This piece carries one axle under a toy wagon's deck, on track and floor. Datum: the middle of the axle, x towards the wagon's end. The axle is a 2 mm steel shaft, 44.4 mm long, chamfered 0.8 mm at 45 degrees to points. Its wheels have 16.5 mm treads and 22.9 mm flanges and fill y = 16.7 to 20.8 on both sides. The deck's underside is at z = 13.55, with stud places at x = -8 and 0, y = ±4 and ±12. Beyond x = 4.1 another piece leaves room only up to z = 11.55, and it closes the space at x = 12.1. A second holder starts at x = -12.1, and footboards at y = ±24.2. Each wheel carries up to 2.6 N. The wagon must roll off on a 3 % slope, and the wheelset must stay in when it is lifted. It should look like railway running gear. Make 400,000 a year, two per wagon.

Friction decides the bearing. On its full shaft the axle would need 0.3 x 1.0 / 8.25 = 3.6 % of slope; on its points, which rub at 0.2 mm radius in cones with sides at 50 degrees to the axis, it needs 1.1 %. The points run in conical grooves in the side walls, open below so that the axle snaps in and the tool's core pulls out.

If those walls give under a hard press, the shaft lands in notches in the inner walls, about 0.3 mm away.

Two pairs of pedestals hold the axle up. Their barbs leave a 1.2 mm throat, so each leg springs 0.4 mm as the shaft passes: 1.5 x 2.5 x 0.4 / 11.6² = 1.1 % strain, just within what ABS recovers from. A yoke ties each pair at its root.

The frame is 23.8 mm long, with eight studs on a narrower top, and its outer third stays low for the neighbour. Leaf springs and axle boxes are relief, formed by two side slides. Windows above the barbs let the tool form them.

The model, in FreeCAD:

```python
"""Wheel holder. Origin on the axle. Side frames on springy bridges carry the axle's points."""

import FreeCAD as App
import Part
from FreeCAD import Vector
from math import radians, tan

PITCH, PLATE_H, GAP = 8, 3.2, 0.2
SOCKET, ROOF = 4.8, 1.2  # room for a stud between the walls of a plate or in a tube
STUD_GRIP = 0.02  # on the diameter: about 2 N a stud, so that a child can pry the pieces apart
STUD_D, STUD_H = SOCKET + STUD_GRIP, 1.7
DRAFT = 0.5
WALL = 1.3
EASE = 0.2
LAND = 0.5
DECK_STUDS = (8, 6)
DECK_Z = 25
TOP_X = -PITCH / 2  # the middle of the top, from the axle under its outer row of studs
FLANGE_D = 22.9
AXLE_Z = FLANGE_D / 2
HOLDER_STUDS, FRAME_STUDS = (2, 4), 3  # the neighbour lies over the frame's outer row
HOLDER_TOP = DECK_Z - AXLE_Z
FRAME_TOP, FRAME_FOOT, SKIRT_Z, BRIDGE_Z = HOLDER_TOP - PLATE_H, -3, 1.4, 6.2
FRAME_W, WELL_IN, WELL_OUT = 45.6, 16, 21.4
GUARD_TOP_W, GUARD_FOOT_W = 13, 7
SPRING_R, SPRING_Z, LEAF_T, LEAF_SPANS = 15, 7.8, 1, (19, 15, 11)
AXLE_BOX, AXLE_CAP_D, BUCKLE_W, BRACKET_W, BRACKET_H, RELIEF = 6, 3.6, 2.4, 2.6, 5, 0.9
SEAT_D, BEARING_APEX, BEARING_ANGLE = 3, 22.55, 50
PEDESTAL_Y, PEDESTAL_W, PEDESTAL_T, PEDESTAL_GAP, BARB_Z, THROAT = 8, 2.5, 2.5, 2.5, -1, 1.2
YOKE_W = 5.5


def span(studs):
    return studs * PITCH - GAP


def mirrored(half):
    """A whole outline from its right half."""
    return [*half, *[(-x, y) for x, y in reversed(half)]]


def profile_block(outline, reach):
    """An outline in x and z, extruded to both sides of the middle."""
    points = [Vector(x, -reach, z) for x, z in outline]
    return Part.Face(Part.makePolygon(points + points[:1])).extrude(Vector(0, 2 * reach, 0))


def drafted_block(length, width, foot, top, x=0, y=0, draft=DRAFT):
    """A block sized at the foot, narrowing upward if the draft is positive."""
    taper = 2 * (top - foot) * tan(radians(draft))
    top_length, top_width = length - taper, width - taper
    # a wedge tapers along its y axis, so it is stood upright
    wedge = Part.makeWedge(
        -length / 2, 0, -width / 2, -top_width / 2, -top_length / 2,
        length / 2, top - foot, width / 2, top_width / 2, top_length / 2,
    )
    return wedge.rotated(Vector(0, 0, 0), Vector(1, 0, 0), 90).translated(Vector(x, y, foot))


def studs(nx, ny, z, x=0):
    stud = Part.makeCylinder(STUD_D / 2, STUD_H)
    rim = [edge for edge in stud.Edges if edge.BoundBox.ZMin > STUD_H / 2]
    stud = stud.makeFillet(EASE, rim)
    return [
        stud.translated(Vector(x + (i - (nx - 1) / 2) * PITCH, (j - (ny - 1) / 2) * PITCH, z))
        for i in range(nx)
        for j in range(ny)
    ]


def flared_pair(length, width, foot, top):
    """Two blocks at the pedestals, sized at the foot and widening upward with sharp corners."""
    return [
        drafted_block(length, width, foot, top, y=y, draft=-DRAFT)
        for y in (-PEDESTAL_Y, PEDESTAL_Y)
    ]


def holder_block():
    """The drafted outer body of the wheel holder's frame."""
    return drafted_block(span(FRAME_STUDS), FRAME_W, FRAME_FOOT, FRAME_TOP)


def holder_room():
    """The hollow between the wheels."""
    room = drafted_block(
        span(FRAME_STUDS) - 2 * WALL, 2 * (WELL_IN - WALL), FRAME_FOOT, HOLDER_TOP - ROOF
    )
    outer_wall = Part.makeBox(
        2 * PITCH, FRAME_W, PLATE_H, Vector(span(1) / 2 - WALL, -FRAME_W / 2, FRAME_TOP)
    )  # the top's outer wall
    return room.cut(outer_wall)


def holder_windows():
    """The gaps between the pedestals, open through the top above the barbs."""
    return flared_pair(PEDESTAL_GAP, PEDESTAL_W + EASE, BARB_Z, HOLDER_TOP)


def holder_notches():
    """The hollow curve of the side frames above the springs."""
    notch = Part.makeCylinder(
        SPRING_R, PITCH, Vector(0, 1 - WELL_OUT, SPRING_Z + SPRING_R), Vector(0, -1, 0)
    )
    return [notch, notch.mirror(Vector(0, 0, 0), Vector(0, 1, 0))]


def holder_trim():
    """Dummy leaf spring, brackets, buckle and axle box of one side."""
    face_y = EASE - FRAME_W / 2
    outward = Vector(0, -1, 0)

    def panel(width, foot, top, x=0):
        depth = RELIEF + EASE
        return Part.makeBox(width, depth, top - foot, Vector(x - width / 2, face_y - depth, foot))

    bracket_x = (span(FRAME_STUDS) - BRACKET_W - 2 * EASE) / 2
    trim = [
        panel(BUCKLE_W, 0, FRAME_TOP),
        panel(BRACKET_W, FRAME_TOP - BRACKET_H, FRAME_TOP, -bracket_x),
        panel(BRACKET_W, FRAME_TOP - BRACKET_H, FRAME_TOP, bracket_x),
    ]
    for leaf, length in enumerate(LEAF_SPANS, 1):
        height = FRAME_TOP - EASE
        disc = Part.makeCylinder(
            SPRING_R + leaf * LEAF_T,
            RELIEF - (leaf - 1) * EASE,
            Vector(0, face_y, SPRING_Z + SPRING_R),
            outward,
        )
        trim.append(disc.common(panel(length, 0, height)))
    cap = Part.makeCylinder(
        AXLE_CAP_D / 2,
        span(DECK_STUDS[1]) / 2 - FRAME_W / 2 + EASE,
        Vector(0, face_y, 0),
        outward,
    )
    return panel(AXLE_BOX, -AXLE_BOX / 2, AXLE_BOX / 2).multiFuse([*trim, cap])


length = span(FRAME_STUDS)
groove = (BEARING_APEX - WELL_OUT + EASE) * tan(radians(BEARING_ANGLE))

# a half cone that runs out downward
base_y = WELL_OUT - EASE
center, apex = Vector(0, base_y, 0), Vector(0, BEARING_APEX, 0)
left, right = Vector(-groove, base_y, 0), Vector(groove, base_y, 0)
half_cone = Part.Face(Part.makePolygon([center, apex, left, center])).revolve(
    Vector(0, 0, 0), Vector(0, 1, 0), 180
)
runout = Part.Face(Part.makePolygon([left, right, apex, left])).extrude(Vector(0, 0, FRAME_FOOT))
bearing = half_cone.fuse(runout)
bearings = [bearing, bearing.mirror(Vector(0, 0, 0), Vector(0, 1, 0))]

# skirt, with the axle guards below it
skirt = [
    (GUARD_FOOT_W / 2, FRAME_FOOT),
    (GUARD_TOP_W / 2, SKIRT_Z),
    (length, SKIRT_Z),
    (length, SKIRT_Z + FRAME_TOP),
]
part = holder_block().common(profile_block(mirrored(skirt), FRAME_W))

top = drafted_block(
    span(HOLDER_STUDS[0]) - GAP, span(HOLDER_STUDS[1]), FRAME_TOP, HOLDER_TOP, x=TOP_X + GAP / 2
)
part = part.fuse(top).fuse(studs(*HOLDER_STUDS, HOLDER_TOP, TOP_X)).cut(holder_room())

# wheel wells, and arches for the flanges
well_y = (WELL_IN + WELL_OUT) / 2
for reach, height in ((length - 2 * WALL, FRAME_TOP), (2 * length, BRIDGE_Z)):
    part = part.cut(
        [
            drafted_block(reach, WELL_OUT - WELL_IN, FRAME_FOOT, height, y=y)
            for y in (-well_y, well_y)
        ]
    )

# overload seats
seat_y = WELL_IN + 1
seat_left, seat_right = Vector(-SEAT_D / 2, -seat_y, 0), Vector(SEAT_D / 2, -seat_y, 0)
seat_arc = Part.Arc(seat_left, Vector(0, -seat_y, SEAT_D / 2), seat_right).toShape()
seat_sides = Part.makePolygon(
    [
        seat_right,
        Vector(SEAT_D / 2, -seat_y, FRAME_FOOT),
        Vector(-SEAT_D / 2, -seat_y, FRAME_FOOT),
        seat_left,
    ]
)
seat = Part.Face(Part.Wire([seat_arc, *seat_sides.Edges])).extrude(Vector(0, 2 * seat_y, 0))
part = part.cut(seat)

# barbed pedestals keep the axle in, and a yoke ties each pair's roots
for foot, width in ((FRAME_FOOT, PEDESTAL_W), (FRAME_TOP, YOKE_W)):
    part = part.fuse(flared_pair(PEDESTAL_GAP + 2 * PEDESTAL_T, width, foot, HOLDER_TOP - ROOF))
part = part.cut(holder_windows())
lead = [(SEAT_D / 2, FRAME_FOOT), (THROAT / 2, BARB_Z - LAND), (THROAT / 2, BARB_Z)]
part = part.cut(profile_block(mirrored(lead), PEDESTAL_Y + PEDESTAL_W))

trim = holder_trim()
part = part.fuse([trim, trim.rotated(Vector(0, 0, 0), Vector(0, 0, 1), 180)])
part = part.cut(holder_notches()).cut(bearings)

result = part.removeSplitter()
Part.show(result)
```
